A piston rod for a twin-cylinder slide, two per slide, 3,000 a year. It only pushes and pulls: up to 491 N out and 413 N back at 10 bar. Distances are from its front end.
- 0 to 7: an M8 nut, tightened to 4 N m. The rod can't be gripped once it is in the cylinder.
- 7 to 11.5: a plate with a 9.5 mm hole.
- 11.5 to 14.5: a loose collar, bore 8.1, whose seat will be cut to suit the rod.
- 21.5 to 48: swept by a 10 mm polymer bush and a lip seal. Both are pushed on over the front end, and the lip must not be cut.
- 50.5 to 70.5: a spacer, bore 8.1, clamped against the rod by the piston.
- From 70.5: the piston, tapped M8, 14 deep.
- Filtered air, possibly damp.

Damp air and a running seal ask for stainless; 303 also turns well. Both ends are turned and threaded M8, and the running length between them is ground to 9.96 mm for the 10 mm bush. It is 36 mm long, so bush and seal stay on it at both ends of the stroke.

The step from 8 mm to the full diameter at the front does two jobs as a cone, at 20° to the axis. First it spreads the seal's lip gently as the cap is pushed on. Then it seats in the collar, and its friction holds the rod while the nut is tightened, so I need no flats or key.

At the rear a square shoulder clamps the spacer. The last 15 mm are threaded, of which 12 mm enter the piston. Tightening the nut pulls with about 4 / (0.2 × 0.008) = 2.5 kN, or 68 MPa in the M8 thread, far above the working load.

The part in build123d (millimetres):

```python
"""Rod."""

from math import radians, tan
from build123d import *

STROKE = 10
BODY_L = 95
M8 = (8, 1.25, 6.8)
YOKE_GAP = 2  # between yoke and body, retracted
TABLE_X = (-STROKE - YOKE_GAP, BODY_L - STROKE)  # retracted, its rear end is flush with the body's
YOKE_T = 12
YOKE_X = TABLE_X[0] - YOKE_T
COUPLING_DEEP = 7.5
ROD_D = 10 - 0.04  # e8 in a 10 bush
NUT_T = 7
COLLAR_T = 3
ROD_X = YOKE_X + COUPLING_DEEP - NUT_T
ROD_STUD = TABLE_X[0] + COLLAR_T - ROD_X
ROD_RUN, ROD_SCREWED = 36, 12  # polished length; length in the piston
ROD_LEAD = 0.8  # chamfer of the threads
ROD_CONE = 20  # degrees; leads the rod seal on, then seats in the collar, whose friction holds the rod while its nut is tightened
SPACER_L = 20
ROD_L = ROD_STUD + ROD_RUN + SPACER_L + ROD_SCREWED


def outline(points, plane=Plane.XZ):
    """A closed sketch through these corners; on XZ they are (radius, z) of a turned piece."""
    with BuildSketch(plane) as sketch:
        with BuildLine():
            Polyline(*points, close=True)
        make_face()
    return sketch.sketch


def cone_length(d):
    """Of the rod's cone, from this diameter to the full one."""
    return (ROD_D - d) / 2 / tan(radians(ROD_CONE))


def rod_outside():
    r, R, back = M8[0] / 2, ROD_D / 2, ROD_STUD + ROD_RUN
    return [(r - ROD_LEAD, 0), (r, ROD_LEAD), (r, ROD_STUD - cone_length(M8[0])), (R, ROD_STUD), (R, back),
            (r, back), (r, ROD_L - ROD_LEAD), (r - ROD_LEAD, ROD_L)]


with BuildPart() as rod:
    revolve(outline([(0, 0), *rod_outside(), (0, ROD_L)]))

result = rod.part
```
